Under a drone's hull hang four metal leg fittings. A flat cover closes the space below them, shelters an air-pressure port in the floor above from spray, and carries a lamp and a socket. Origin on the aircraft's axis, tail -y.

- Fittings: 34 x 40 mm undersides, centred at (±96, ±82), all in one plane.
- M4 screws into each fitting, in every quadrant: (108, 66) and (84, 98) hold the cover; (84, 66) holds the payload; (102, 82) is a leg's thumb screw.
- Pressure port above: (-78, 35).
- Lamp housing below: M3 at (±10, -133), cable through 8 mm at (0, -138).
- Payload socket: 12 mm body at (38, -116), bonded in.
- Payload: 11 kg, bolted through the cover into the fittings.

Wet, outdoors. Every gram counts. Yearly need: 200.

The payload's screws reach the fittings, so this plate is squeezed between metal faces and hardly bent. That allows thin, light sheet: phenolic laminate, 1.5 mm thick, at about half the mass of aluminium of the same size.

The outline is a disc of 306 mm. The fittings' outer corners lie 151 mm from the axis, so a radius of 153 just covers them, and the pressure port is well inside.

A router cuts disc and holes from flat sheet in one setting, with no tool to pay for. All sixteen M4 positions get 4.5 mm clearance holes, because the threads are in the fittings. The lamp housing's screws get 3.4 mm. The socket's hole is 12.2 mm, which leaves a film of glue round its body.

The part in CadQuery (millimetres):

```python
"""Belly plate."""

import cadquery as cq

CLEAR = {2.5: 2.9, 3: 3.4, 4: 4.5}
BOND = 0.2  # room for glue, added to the diameter of the payload socket's hole
LEG_Y = 82
FITTING_X = 96
FITTING_BOLT = (12, 16)
THUMB_X = 102
BELLY_D = 306
BELLY_T = 1.5
PAYLOAD_AT = (FITTING_X - FITTING_BOLT[0], LEG_Y - FITTING_BOLT[1])  # four M4, 168 x 132, through the belly plate into the leg fittings; a plate 180 square lies flat
CABLE_HOLE_D = 8
LAMP_SCREW_AT = (10, -133)
LAMP_CABLE_Y = -138
PAYLOAD_CABLE_AT = (38, -116)
PAYLOAD_PLUG_D = 12


def four(x, y):
    return [(x, y), (x, -y), (-x, -y), (-x, y)]


BELLY_BOLTS = [at for side in (1, -1) for at in four(FITTING_X + side * FITTING_BOLT[0], LEG_Y - side * FITTING_BOLT[1])]
LAMP_SCREWS = [(side * LAMP_SCREW_AT[0], LAMP_SCREW_AT[1]) for side in (1, -1)]

plate = (
    cq.Workplane("XY")
    .circle(BELLY_D / 2)
    .extrude(BELLY_T)
    .faces(">Z")
    .workplane()
    .pushPoints([*BELLY_BOLTS, *four(THUMB_X, LEG_Y), *four(*PAYLOAD_AT)])
    .hole(CLEAR[4])
    .pushPoints(LAMP_SCREWS)
    .hole(CLEAR[3])
    .pushPoints([(0, LAMP_CABLE_Y)])
    .hole(CABLE_HOLE_D)
    .pushPoints([PAYLOAD_CABLE_AT])
    .hole(PAYLOAD_PLUG_D + BOND)
)

result = plate
```
